We need a guide for a slide-in battery that also carries the flight board above it. Sizes in mm, x from the centreline, y toward the tail, z from the ground.

The battery is 38 wide at z 35, narrowing to 37.6 above and below. It slides on the hull's floor at z 21, reaches z 49.7, and stops with its front at y −32.8. Its latch, 10 wide, rises above it from y 24 back. The socket, 13 wide, z 29 to 35, comes through at the front.

The hull offers screw bosses at (±14.2, −36.6), z 21, and (±24.4, −5), z 50.1. Its side walls stand at x ±22.25 at the floor and flare to about ±27 at z 50 beside the second pair of bosses, and its tail guides take our rear end at y 53. The board is 1.2 thick, its underside at z 54, with thread-forming screws 1.7 x 5 at (±16.6, −27.8) and (±16.6, 33.5).

Five leads per arm, the thickest 1.3, pass at (±18.3, −32.4) above the roof and rise at x ±20.9, y 2.5. They must never touch the battery. 30,000 a year, for use inside the shell.

The battery needs a smooth channel and the leads need a wall between them and it. An inverted trough does both, with the hull's floor as its underside. It is moulded in ABS with 1.1 mm walls and draws straight up.

Draft narrows the trough upward, so the tightest play beside the battery is about 0.3 mm a side. The roof clears it by 0.4 mm. A slot 12 mm wide from y 22.5 back lets the latch through, and a window in the front wall fits over the socket.

Four bosses lift the board to z 54, 2.8 mm above the roof. Their pilot holes go through the roof: a 5 mm screw ends 0.5 mm above the battery, and a 6 mm one would dig into it. Five slots in the roof open the space between battery and board.

For the front leads, two prongs a side form a fork, 1.5 mm wide at the mouth and 1.3 mm at its root, in which the leads lie one above the other. For the rear ones, a finger beside each ear leaves a gap of about 1.5 mm along the wall.

The mould shapes the ears' undersides with steel that comes up from below. A plain opening for it in each side wall, from floor to roof and 6.4 to 7.2 mm long, would let the rear leads touch the battery, as they rise less than 4 mm behind it. So the wall runs on under the ear, and its outer face there leans outward as it rises, which lets the steel draw out downward. The wall is 0.8 mm thick there at the floor and 1.6 mm at the ear.

The part in CadQuery (millimetres):

```python
"""Battery tunnel."""

import math
import cadquery as cq

DRAFT_ANGLE = 0.8
DRAFT = math.tan(math.radians(DRAFT_ANGLE))
PILOT_D = 1.3
PILOT_DEPTH = 4.8
CLEAR_D = 1.9
BOSS_D = 3.9
FLOOR_Z = 21
FRONT_Y = -40
MOUTH_TOP = 50.1
LEAD_D = 1.3
PACK_SEAM = 35
LATCH_X = 5
LATCH_FOOT = 24
PLUG_X = 6.5
TUNNEL_X, TUNNEL_FRONT, TUNNEL_REAR, TUNNEL_Z, TUNNEL_WALL = 19.5, -33.2, 53, MOUTH_TOP, 1.1
TUNNEL_FOOT, TUNNEL_EAR = (14.2, -36.6), (24.4, -5)
FRONT_FORK, FORK_L, FORK_TOP, REAR_FORK = (18.3, -32.4), 2.2, 61, (20.9, 2.5)  # they hold the arms' leads
BOARD_Z = 54
BOARD_SCREWS = [(16.6, -27.8), (16.6, 33.5)]
SIDES = (1, -1)


def pair(*points):
    return [(side * x, y) for x, y in points for side in SIDES]


def block(x0, x1, y0, y1, z0, z1, r=0.0):
    """A straight block, its upright edges rounded by r."""
    body = (
        cq.Workplane("XY", origin=((x0 + x1) / 2, (y0 + y1) / 2, z0))
        .rect(x1 - x0, y1 - y0)
        .extrude(z1 - z0)
    )
    return body.edges("|Z").fillet(r) if r else body


def drafted_block(x0, x1, y0, y1, z0, z1, slope):
    """A block that narrows from z0 toward z1 by slope."""
    narrowing = 2 * slope * abs(z1 - z0)
    return (
        cq.Workplane("XY", origin=((x0 + x1) / 2, (y0 + y1) / 2, z0))
        .rect(x1 - x0, y1 - y0)
        .workplane(offset=z1 - z0)
        .rect(x1 - x0 - narrowing, y1 - y0 - narrowing)
        .loft(ruled=True)
    )


def twice(feature):
    """A feature of the +x side with its mirror image."""
    return feature.union(feature.mirror("YZ"))


def tunnel_body(depth=0.0):
    wall = TUNNEL_WALL - depth
    return drafted_block(
        -TUNNEL_X - wall, TUNNEL_X + wall,
        TUNNEL_FRONT - wall, TUNNEL_REAR - TUNNEL_WALL + depth * 4 + wall,
        FLOOR_Z - depth, TUNNEL_Z + TUNNEL_WALL - depth, DRAFT,
    )


def make_battery_tunnel():
    """Guides the battery, walls it off from the rear arms' leads and carries the flight board."""
    roof_z, (ear_x, ear_y), finger = TUNNEL_Z + TUNNEL_WALL, TUNNEL_EAR, REAR_FORK[0] + LEAD_D / 2 + 0.1

    # stock for the walls under the ears, which the windows trim
    ear_stock = drafted_block(18, 22, ear_y - 3.1, ear_y + 3.1, TUNNEL_Z, FLOOR_Z, -DRAFT)
    tunnel = tunnel_body().union(twice(ear_stock)).cut(tunnel_body(TUNNEL_WALL))

    # The socket's window, and the room under each ear for the mould's lower half.
    # Its inner face leans, and leaves a wall beside the battery.
    socket_window = drafted_block(
        -PLUG_X - 0.1, PLUG_X + 0.1, TUNNEL_FRONT - 2, TUNNEL_FRONT + 1, PACK_SEAM + 0.05, FLOOR_Z - 1, -DRAFT
    )
    ear_window = drafted_block(20.7, 28, ear_y - 3.2, ear_y + 3.2, TUNNEL_Z, FLOOR_Z - 1, -DRAFT)
    latch_slot = block(-LATCH_X - 1, LATCH_X + 1, LATCH_FOOT - 1.5, 70, TUNNEL_Z - 1, roof_z + 1, 1)
    tunnel = tunnel.cut(socket_window).cut(twice(ear_window)).cut(latch_slot)

    # ears, fingers and feet
    ear = block(18, ear_x + 2.4, ear_y - 2.8, ear_y + 2.8, TUNNEL_Z, roof_z, 1)
    rear_finger = block(finger, finger + 1.6, ear_y, REAR_FORK[1] + 6, TUNNEL_Z, roof_z, 0.5)
    foot = block(
        TUNNEL_FOOT[0] - 3, TUNNEL_FOOT[0] + 3, FRONT_Y + 1.4, TUNNEL_FRONT - 0.6, FLOOR_Z, FLOOR_Z + TUNNEL_WALL
    )
    for feature in (ear, rear_finger, foot):
        tunnel = tunnel.union(twice(feature))

    # board bosses, BOSS_D across at the tip
    boss_h = BOARD_Z - (roof_z - 0.1)
    bosses = (
        cq.Workplane("XY", origin=(0, 0, roof_z - 0.1))
        .pushPoints(pair(*BOARD_SCREWS))
        .circle(BOSS_D / 2 + DRAFT * boss_h)
        .extrude(boss_h, taper=DRAFT_ANGLE)
    )
    tunnel = tunnel.union(bosses)

    # front forks
    for side in SIDES:
        x = FRONT_FORK[0] + side * (LEAD_D / 2 + 0.6)
        prong = drafted_block(
            x - 0.5, x + 0.5, FRONT_FORK[1] - FORK_L / 2, FRONT_FORK[1] + FORK_L / 2,
            FORK_TOP, roof_z - 0.1, -DRAFT * 0.7,
        )
        tunnel = tunnel.union(twice(prong))

    # screw holes
    for at, z in ((TUNNEL_EAR, TUNNEL_Z), (TUNNEL_FOOT, FLOOR_Z)):
        tunnel = tunnel.cut(
            cq.Workplane("XY", origin=(0, 0, z - 1)).pushPoints(pair(at)).circle(CLEAR_D / 2).extrude(3)
        )
    pilots = (
        cq.Workplane("XY", origin=(0, 0, BOARD_Z - PILOT_DEPTH))
        .pushPoints(pair(*BOARD_SCREWS))
        .circle(PILOT_D / 2)
        .extrude(PILOT_DEPTH + 0.1)
    )
    tunnel = tunnel.cut(pilots)

    # roof slots
    slots = (
        cq.Workplane("XY", origin=(0, -2, TUNNEL_Z - 1))
        .rarray(1, 9, 1, 5)
        .slot2D(22, 4)
        .extrude(3)
    )
    return tunnel.cut(slots)


result = make_battery_tunnel()
```
